- Sixteen of these tie the base plate of a magnetic separator to its top plate and set the distance between them.
- Datum: the post's lower end, z = 0, on the base plate.
- Below: an M4 screw comes up through the base and reaches z = 9.2.
- Above: the top plate rests at z = 154. An M3 screw comes down through it and reaches 8.2 mm below that face.
- Liquid can creep down the M3 screw and must be stopped here by an O-ring, 7 mm outside with 1.5 mm cord.
- Four discs with 10.2 mm holes slide over the post during assembly.
- Worst pull when carried: 120 N on one post.
- Strong magnets stand close by, so the post must not be magnetic.
- 4,800 a year.

The discs' holes set the diameter: 10 mm slides through 10.2 mm. Aluminium 6061 is non-magnetic and turns quickly from bar, which counts at 4,800 a year. All posts are faced to one length, 154 mm, so the plates sit parallel.

Both ends are drilled 15 mm deep and threaded for 12 mm, M4 below and M3 above, so neither screw bottoms. The upper end also has a recess 7 mm wide and 1.2 mm deep. It squeezes the 1.5 mm cord by a fifth, while the rim round it still meets the plate metal to metal. That leaves the M3 screw 7 mm of thread, over twice its diameter.

Strength is no issue: 120 N on the 66 mm² round the M4 thread is about 2 MPa. The outer edges are broken by 0.4 mm.

The part in build123d (millimetres):

```python
"""Post."""

from build123d import *

DRUM_H = 184
RIM_T = 8
BASE_SPIGOT = 4
TOP_SPIGOT = 10
BASE_T, TOP_T = RIM_T + BASE_SPIGOT, RIM_T + TOP_SPIGOT
BREAK = 0.4
POST_D = 10
POST_H = DRUM_H - BASE_T - TOP_T
POST_RING = (7, 1.5)
SQUEEZED = 0.8
TOP_M = 3
TOP_CORE = 2.5
BASE_M = 4
BASE_CORE = 3.3
TAP_H, DRILL_H = 12, 15
UP = (Align.CENTER, Align.CENTER, Align.MIN)


def rim(part, d, z):
    """The round edges of that diameter at that height."""
    return [e for e in part.edges().filter_by(GeomType.CIRCLE)
            if abs(2 * e.radius - d) < 0.01 and abs(e.arc_center.Z - z) < 0.01]


with BuildPart() as post:
    Cylinder(POST_D / 2, POST_H, align=UP)
    chamfer(rim(post, POST_D, 0) + rim(post, POST_D, POST_H), BREAK)
    with Locations((0, 0, POST_H)):
        CounterBoreHole(TOP_CORE / 2, TOP_M / 2, TAP_H, DRILL_H)
        Hole(POST_RING[0] / 2, SQUEEZED * POST_RING[1])
    with Locations(Rot(X=180)):
        CounterBoreHole(BASE_CORE / 2, BASE_M / 2, TAP_H, DRILL_H)

result = post.part
```
